- Front shell of a pipette's manifold. With a rear shell it forms a sleeve that slides 6 mm down a fixed frame to eject tips.
- Datum: nozzle ends (y 0), centre line, joint between the shells (z 0).
- Frame: y 18.9 to 94, sides at x ±39.2 up to y 55.1, then narrowing to ±37.2 from y 65.1 up, which clears the upper screws' bosses; face at z 8.6; its lower edge stops the sleeve at rest. A 16.5 mm neck reaches y 100.
- Barrels bulge from the frame to z 9.5 at x -31.5, -13.5, 4.5 and 22.5, y 23 to 52.
- Pushing collar: a 23 mm groove from y 107.3 to 109.
- Stripper bar: 72.6 x 10 mm body, top at y 15, with a 68.6 x 12 mm flange from y 13.8 up.
- Rear shell: pilot holes for 2.2 x 9.5 mm tapping screws at (±39.9, 15) and (±41, 87).
- Load: 12 N for two tips, 48 N if all stick.
- Autoclaved at 121 °C; 3,000 a year.

The shell is housing and moving part in one, so its inside is laid out for sliding. Polypropylene slides well, stands steam and moulds in one piece with 1.6 mm walls.

The barrels set the depth: 9.5 mm, 0.5 mm of air and the wall give 11.6 mm. The frame's top at 94 mm, 6 mm of travel, 0.4 mm of air and the wall put the upper end at 102 mm. A neck goes on to 109 mm, and its end wall sits in the collar's groove.

Four thin rails beside the barrels run on the frame's face with 0.15 mm of play. Two more guide on its sides. They keep side load off the nozzles.

Four ribs stand above the stripper bar. They back it against the tips, and their upper ends meet the frame's lower edge as the rest stop. The bar's flange is trapped between them and the lower wall.

Screw heads sit 4 mm above the joint, in notches open to the side.

The model, in CadQuery:

```python
"""Front cover."""

from math import cos, radians, sin, tan
import cadquery as cq

WALL = 1.6
DRAFT = 1
LEAST_DRAFT = 0.6
PLAY = 0.1
CLEAR = 2.5
WELL = 4.7
PITCH, STAGGER = 9, 3.75
CHANNELS = [((k - 3.5) * PITCH, STAGGER * (-1) ** k) for k in range(8)]
FRAME_Y = 18.9
FRAME_HIGH = 8.6
FRAME_WIDE = 39.2
COVER_Y, COVER_TOP, COVER_END, COVER_BELLY, COVER_HIGH, COVER_CHIN, COVER_KNEE, COVER_EDGE = 12, 102, 42, 45, 11.6, 7.5, 27, 3
NECK = 28.6
NECK_TOP = 109
NECK_LIP = 23
RIDGE_END, RIDGE_RADIUS, RIDGE_FLARE, RIDGE_HIGH = 44, 10, 24, 14.8
COVER_SCREWS, COVER_SEAT, COVER_DRAFT = [(39.9, 15), (41, 87)], 4, 1.5
STRIPPER_Y = 11
STRIPPER_HALF = 36.3
STRIPPER_WIDE = 10
STRIPPER_THICK = 4


def across(y, z=0, lean=0):
    """The workplane square to the pipette's axis at y, with its x axis down."""
    a = radians(lean)
    return cq.Workplane(cq.Plane(origin=(0, y, z), xDir=(0, sin(a), -cos(a)), normal=(0, cos(a), sin(a))))


def pad(x0, x1, y0, y1, z0, z1, draft=DRAFT):
    """A rectangular pad or pocket that narrows from z0 to z1."""
    root = cq.Plane(origin=((x0 + x1) / 2, (y0 + y1) / 2, z0), xDir=(1, 0, 0), normal=(0, 0, z1 - z0))
    return cq.Workplane(root).rect(abs(x1 - x0), abs(y1 - y0)).extrude(abs(z1 - z0), taper=draft)


def posts(places, d, z0, z1, draft=DRAFT):
    """Round bosses or holes that narrow from z0 to z1."""
    high = abs(z1 - z0)
    post = cq.Solid.makeCone(
        d / 2, d / 2 - high * tan(radians(draft)), high, cq.Vector(0, 0, 0), cq.Vector(0, 0, z1 - z0)
    )
    return cq.Workplane("XY", origin=(0, 0, z0)).pushPoints(places).eachpoint(lambda loc: post.moved(loc))


def cover_body(inset):
    """Half the manifold's outer form, less inset all round."""
    y0, y1, end, high = COVER_Y + inset, COVER_TOP - inset, COVER_END - inset, COVER_HIGH - inset
    belly, middle = COVER_BELLY - inset, (y0 + y1) / 2
    chin, knee = (COVER_Y - 1, COVER_CHIN - 1.15 * inset), (COVER_KNEE - 1.6 * inset, high)  # inside, the knee lies lower to clear the barrels
    plan = (
        cq.Sketch()
        .segment((-end, y0), (end, y0))
        .arc((end, y0), (belly, middle), (end, y1))
        .segment((end, y1), (-end, y1))
        .arc((-end, y1), (-belly, middle), (-end, y0))
        .assemble()
        .vertices()
        .fillet(COVER_EDGE + 0.5 - inset)
    )
    side = (  # the face curves in toward the nozzles
        cq.Workplane("YZ")
        .moveTo(*chin)
        .lineTo(COVER_Y - 1, -1)
        .lineTo(NECK_TOP, -1)
        .lineTo(NECK_TOP, high)
        .lineTo(*knee)
        .tangentArcPoint(chin, relative=False)
        .close()
        .extrude(2 * COVER_BELLY, both=True)
    )
    body = cq.Workplane("XY").placeSketch(plan).extrude(COVER_HIGH + 1, taper=COVER_DRAFT).intersect(side)
    # the rim of the face, without the line at the knee
    body = body.edges().filter(
        lambda e: e.Center().z > 6.5 and abs(e.Center().y - knee[0]) > 0.1
    ).fillet(COVER_EDGE - inset)
    radius = NECK / 2 - inset
    neck = (
        cq.Workplane("XZ", origin=(0, COVER_TOP - 5, 0))
        .moveTo(radius, 0)
        .threePointArc((0, radius), (-radius, 0))
        .close()
        .extrude(-(NECK_TOP - inset - (COVER_TOP - 5)))
    )
    return body.union(ridge(inset)).union(neck)


def ridge(inset):
    """The ridge that runs down from the neck to a round end."""
    sections = [
        across(y, lean=lean).moveTo(radius - RIDGE_HIGH, 0).circle(radius - inset).val()
        for y, radius, lean in ((RIDGE_END, RIDGE_RADIUS, 0), (COVER_TOP - inset, RIDGE_FLARE, COVER_DRAFT))
    ]
    tip = across(RIDGE_END, z=RIDGE_HIGH - RIDGE_RADIUS).sphere(RIDGE_RADIUS - inset, angle1=-90, angle2=0)
    above = cq.Workplane("XY", origin=(0, 0, 6)).box(2 * COVER_BELLY, 2 * NECK_TOP, 20, centered=(True, False, False))
    return cq.Workplane(obj=cq.Solid.makeLoft(sections)).union(tip).intersect(above)


screws = [(s * x, y) for x, y in COVER_SCREWS for s in (-1, 1)]

room = cover_body(WALL).cut(posts(screws, WELL + 2.3, COVER_HIGH, -1, LEAST_DRAFT))
for x in (-3 * PITCH, -PITCH, PITCH, 3 * PITCH):  # ribs back the stripper bar, and stop against the frame
    room = room.cut(pad(x - 0.6, x + 0.6, STRIPPER_Y + STRIPPER_THICK, FRAME_Y + 0.15, COVER_HIGH, 3, LEAST_DRAFT))
for x, _ in CHANNELS[1::2]:  # rails ride on the frame's face and sides, and keep the side load off the nozzles
    room = room.cut(pad(x - 0.5, x + 0.5, FRAME_Y, FRAME_Y + 14, COVER_HIGH, FRAME_HIGH + 0.15, LEAST_DRAFT))
for s in (-1, 1):
    room = room.cut(
        pad(s * (FRAME_WIDE + 0.05), s * COVER_BELLY, FRAME_Y + 13, FRAME_Y + 14.2, COVER_HIGH, 1, LEAST_DRAFT)
    )

cover = cover_body(0).cut(room)
cover = cover.cut(
    cq.Workplane("XZ", origin=(0, NECK_TOP, 0)).circle(NECK_LIP / 2 + PLAY).extrude(2 * WALL, both=True)
)
cover = cover.cut(
    pad(-STRIPPER_HALF - 0.35, STRIPPER_HALF + 0.35, STRIPPER_Y, COVER_Y + WALL + 0.5, 0, STRIPPER_WIDE / 2 + PLAY, 3)
)

# the screws lie in notches that open to the side
well = WELL - 0.2
upper = (
    cq.Workplane("XY", origin=(0, 0, COVER_SEAT))
    .pushPoints([(x + (3 if x > 0 else -3), y) for x, y in screws[2:]])
    .slot2D(6 + well, well)
    .extrude(COVER_HIGH, taper=-LEAST_DRAFT)
)
# the lower pair open to the end as well
x, y = COVER_SCREWS[0]
lower = (
    cq.Workplane("XY", origin=(0, 0, COVER_SEAT))
    .moveTo(x - well / 2, y - 6)
    .lineTo(x + 8, y - 6)
    .lineTo(x + 8, y + well / 2)
    .lineTo(x, y + well / 2)
    .tangentArcPoint((x - well / 2, y), relative=False)
    .close()
    .extrude(COVER_HIGH, taper=-LEAST_DRAFT)
)
cover = cover.cut(upper).cut(lower).cut(lower.mirror("YZ"))
cover = cover.cut(posts(screws, CLEAR + 0.1, 0, COVER_SEAT, LEAST_DRAFT))

result = cover
```
